Lower body of a 46 kg benchtop centrifuge, 300 a year, on M6 feet at (±195, ±195); the datum lies midway between them on its underside, y rearward, h upward, in mm. Side panels lie on x=±224 (M4 at y=0 and ±170, h=16); a deck drops between y=−241 and 238, top at h=253; a front cover takes M4 at x=±170, h=233 on face y=−243 and at (±120, −225) below; hinges take M4 at x=±100 and ±140, h=233 on face y=240. The rear receives a 28×48 inlet (x=120) and a 32×25 outlet (x=65), both at h=65, and a 25 mm grommet (x=0, h=206), the front another (x=60, h=100); the floor holds a circuit board on 100×140 centres about (145, −5), a power supply on M3 at (−50, 140) and (0, 140) and three earth points, and cooling air must pass.

Floor, front and rear are one sheet of 2 mm DC01 steel, laser cut, bent and powder coated, so two bends place the deck, hinges and front cover without welded joints. The sides stay open until the panels go on, which leaves room for hands and wiring.

A 26 mm lip along each side of the floor takes the low panel screws. Above the lips both walls widen to the full 448 mm and back the panels. Two millimetres of steel hold fewer than three turns of an M4 thread, so the panel screws get 5.4 mm holes for clinch nuts, and the feet 8.7 mm holes for M6 ones.

Air enters through 16 slots of 50 x 4 mm in the floor and leaves through 16 more, high in the rear wall: about 3,100 mm² each way. The cut-outs for inlet and outlet are 0.2 mm larger than their housings, which snap in.

The model, in build123d:

```python
"""Chassis."""

from build123d import *

UP = (0, 0, 1)
DOWN = (0, 0, -1)
RIGHT = (1, 0, 0)
BACK = (0, 1, 0)
BASE = (Align.CENTER, Align.CENTER, Align.MIN)
CUT = Mode.SUBTRACT
THIN, THICK = 1.5, 2
LID_W = 451
LID_L = 480
FLOOR, DECK = 30, 283  # underside of the floor, top of the deck
FRONT, REAR, SIDE = -243, LID_L / 2, LID_W / 2 - THIN
FLOOR_LIP = 26
LOW_ROW, HIGH_ROW, PANEL_SCREWS = FLOOR + 16, DECK - 20, (-170, 0, 170)
FOOT_AT = 195
VENT, VENT_PITCH = (50, 4), 10
CLEAR = {3: 3.4, 4: 4.5, 5: 5.5}  # screw holes
CLINCH = {4: (5.4, 7.9, 2), 6: (8.7, 11, 4), 8: (10.5, 12.7, 5.5)}  # clinch nuts: shank, body, height
TOE_Y = -215
HINGE_X = 120
LEAF_PITCH = 40
HINGE_Z = DECK + 1.5
LID_ROW = 2 * HINGE_Z - HIGH_ROW
PORT_Z = 236
GROMMET_HOLE, CABLE_HOLE = 25, (60, 130)
BOARD_AT = (145, -5)
BOARD_HOLES = (100, 140)
SUPPLY_AT = (-20, 140)
SUPPLY_SCREWS = (-30, 20)
INLET, INLET_AT, SOCKET, SOCKET_AT, EARTH_AT = (28, 48), (120, 95), (32, 25), (65, 95), ((130, 165), (85, 165), (65, 70))  # IEC 60320 C14 and F


def at(x, y, z, way=UP):
    """A place whose z points along way."""
    return Plane((x, y, z), x_dir=BACK if way[0] else RIGHT, z_dir=way).location


def behind(places, stack):
    """Where the nuts of these screws stand, behind a stack of sheet."""
    return [p * Pos(0, 0, -stack) * Rot(180, 0, 0) for p in places]


def grid(size):
    return [(x * size[0] / 2, y * size[1] / 2) for x in (-1, 1) for y in (-1, 1)]


LEAF_X = [s * HINGE_X + d * LEAF_PITCH / 2 for s in (-1, 1) for d in (-1, 1)]
LOW_SCREWS, HIGH_SCREWS = ([at(s * LID_W / 2, y, z, (s, 0, 0)) for s in (-1, 1) for y in PANEL_SCREWS] for z in (LOW_ROW, HIGH_ROW))
DECK_HINGE_SCREWS, LID_HINGE_SCREWS = ([at(x, REAR + THICK, z, BACK) for x in LEAF_X] for z in (HIGH_ROW, LID_ROW))
BROW_SCREWS = [at(x, FRONT + 2 * THICK, HIGH_ROW, BACK) for x in PANEL_SCREWS[::2]]
TOE_SCREWS = [at(x, TOE_Y - 10, FLOOR - THIN, DOWN) for x in (-120, 120)]
CHASSIS_NUTS = behind(LOW_SCREWS + TOE_SCREWS, THIN + THICK)
FEET = [at(x, y, FLOOR, DOWN) for x, y in grid((2 * FOOT_AT, 2 * FOOT_AT))]
FOOT_NUTS = behind(FEET, THICK)
STANDOFFS = [at(BOARD_AT[0] + x, BOARD_AT[1] + y, FLOOR) for x, y in grid(BOARD_HOLES)]
EARTH_STUDS = [at(x, y, FLOOR) for x, y in EARTH_AT]
SUPPLY_FIXINGS = [at(SUPPLY_AT[0] + x, SUPPLY_AT[1], FLOOR, DOWN) for x in SUPPLY_SCREWS]
GROMMETS = [at(0, REAR, PORT_Z, BACK), at(CABLE_HOLE[0], FRONT + THICK, CABLE_HOLE[1], BACK)]


def folded(corners, thickness, plane):
    """The section of a bent sheet, whose metal lies left of a line through the corners."""
    with BuildSketch(plane) as sketch:
        with BuildLine():
            FilletPolyline(*[c[:2] for c in corners], radius=[c[2] for c in corners[1:-1]])
            offset(amount=thickness, side=Side.LEFT)
        make_face()
    return sketch.sketch


def tray(half, front, rear, t, sides, ends, sides_from=None):
    """A sheet with four flanges, bent up if their heights are positive and down if not; its corners are relieved."""
    r, way = 2 * t, 1 if sides > 0 else -1
    with BuildPart() as part:
        lengthwise = [(front, ends), (front, 0, r), (rear, 0, r), (rear, ends)][::way]
        extrude(folded(lengthwise, t, Plane.YZ), half - r, both=True)
        start = sides_from or front + r
        across = [(-half, sides), (-half, 0, r), (half, 0, r), (half, sides)][::way]
        extrude(folded(across, t, Plane.XZ.offset(-start)), rear - r - start, dir=BACK)
    return part.part


def holes(places, d, base=0, depth=7):
    """Holes at the places of fasteners, in a piece whose origin stands at the height base."""
    with Locations(*[Pos(0, 0, -base) * p for p in places]):
        Cylinder(d / 2, 2 * depth, mode=CUT)


def slab(size, z0, z1, mode=Mode.ADD, centre=(0, 0)):
    with Locations((*centre, z0)):
        Box(*size, z1 - z0, align=BASE, mode=mode)


with BuildPart() as part:
    add(tray(SIDE, FRONT, REAR, THICK, FLOOR_LIP, DECK - FLOOR))
    for y in (FRONT + THICK / 2, REAR - THICK / 2):  # the walls reach out to the side panels
        slab((2 * SIDE, THICK), FLOOR_LIP + 1, DECK - FLOOR, centre=(0, y))
    holes(CHASSIS_NUTS, CLINCH[4][0], FLOOR)
    holes(FOOT_NUTS, CLINCH[6][0], FLOOR)
    holes(DECK_HINGE_SCREWS + BROW_SCREWS, CLEAR[4], FLOOR)
    holes(SUPPLY_FIXINGS, CLEAR[3], FLOOR)
    holes(STANDOFFS, 4.2, FLOOR)
    holes(EARTH_STUDS, 4, FLOOR)
    holes(GROMMETS, GROMMET_HOLE, FLOOR)
    with BuildSketch():  # air comes in under the chamber
        with Locations((-140, -40)), GridLocations(0, VENT_PITCH, 1, 16):
            SlotOverall(*VENT)
    extrude(amount=THICK, mode=CUT)
    with BuildSketch(Plane.XZ.offset(-REAR)):
        with Locations((-130, 170)), GridLocations(60, VENT_PITCH, 2, 8):  # and leaves at the rear
            SlotOverall(*VENT)
        for size, (x, z) in ((INLET, INLET_AT), (SOCKET, SOCKET_AT)):
            with Locations((x, z - FLOOR)):
                Rectangle(size[0] + 0.2, size[1] + 0.2)
    extrude(amount=THICK, mode=CUT)

result = part.part
```
